A cast cap closes the cable side of a robot's shoulder. The joint between cap and turret has to keep out workshop dust and coolant mist.

Measured from the shoulder axis, with y upward:
- Both faces are flat and machined. Their common edge is a half circle of 79.3 mm radius above the axis, with straight sides running down to y = -107.
- The turret is open inside a radius of 69.5 mm, and below that down to y = -98. The cap is open inside a radius of 66 mm.
- Six M4 screws pass through: four at 74 mm radius, at 0, 60, 120 and 180 degrees, and two at x = ±73, y = -85.
- With the cap in place the gap is 0.8 mm.
- The cap comes off for service. Nothing may show outside the edge.
- 300 a year.

The joint is flat and has to survive being opened, so a loose sheet gasket suits it better than a bead of sealant. NBR stands the coolant mist. Sheet of 1 mm, squeezed to 0.8, gives 20% compression.

As cut, the outline lies inside the common edge: 77.5 mm radius at the top and y = -105 at the bottom, with 24 mm corners. Inside, it follows a 67 mm radius and ends at y = -99, with 24 mm corners. That makes a band 10.5 mm wide round the top and sides, of which 8 mm lies on the turret's face round the top. The bottom strip is 6 mm wide.

The screws pass through 4.5 mm holes, so they also hold the gasket in place while the cap goes on. At 74 mm radius each hole keeps 1.25 mm of rubber outside it and 4.75 inside. The two lower holes keep 1.8 mm outside them.

The outline stays back from the edge because solid rubber keeps its volume: squeezed from 1 mm to 0.8 it grows wider by a quarter. Cut to 79 mm radius, it would grow by 2.4 mm round the top, about 1.2 mm of it outward, where only 0.3 mm is free, and rubber would show. From 77.5 mm it reaches about 78.5 mm round the top. Down the sides, where the whole 10.5 mm is squeezed, it reaches about 78.8 mm, still 0.5 mm inside the edge.

The bottom needs the same care. With its edge at y = -106 and outer corners of 8 mm, the strip would widen to 14 mm at x = ±60 and spread about 1.5 mm downward there, where 1 mm is free. With the edge at y = -105 and outer corners of 24 mm, like those inside, it spreads to about y = -106, 1 mm short of the common edge.

At 300 a year it is cut by laser straight from the drawing and needs no die.

CAD program (CadQuery, mm):

```python
"""Shoulder gasket."""

import math
import cadquery as cq

GASKET_T = 1
CLEAR = {2: 2.4, 2.5: 2.9, 3: 3.4, 4: 4.5, 5: 5.5, 6: 6.6, 10: 11}


def polar(r, angle, centre=(0, 0)):
    return centre[0] + r * math.cos(math.radians(angle)), centre[1] + r * math.sin(math.radians(angle))


def bolt_circle(pcd, count, start=0, centre=(0, 0), skip=()):
    return [polar(pcd / 2, start + 360 * k / count, centre) for k in range(count) if k not in skip]


def grid(us, vs):
    return [(u, v) for u in us for v in vs]


CHEEK_R = 82
TURRET_LEDGE = -108
CABLE_CAP_RIM = 15
CABLE_CAP_THREADS = bolt_circle(148, 6, skip=(4, 5)) + grid((-73, 73), (-85,))


def outline(r, bottom, radius=24):
    return (
        cq.Workplane("XY")
        .moveTo(r, 0)
        .threePointArc((0, r), (-r, 0))
        .lineTo(-r, bottom + radius)
        .tangentArcPoint((radius, -radius))
        .lineTo(r - radius, bottom)
        .tangentArcPoint((radius, radius))
        .close()
    )


r = CHEEK_R - 4.5  # squeezed, the rubber spreads outward, and must stay inside the common edge
cable_cap_opening = outline(CHEEK_R - CABLE_CAP_RIM, TURRET_LEDGE + 9).extrude(GASKET_T)
screw_holes = cq.Workplane("XY").pushPoints(CABLE_CAP_THREADS).circle(CLEAR[4] / 2).extrude(GASKET_T)

gasket = outline(r, TURRET_LEDGE + 3).extrude(GASKET_T).cut(cable_cap_opening).cut(screw_holes)

result = gasket
```
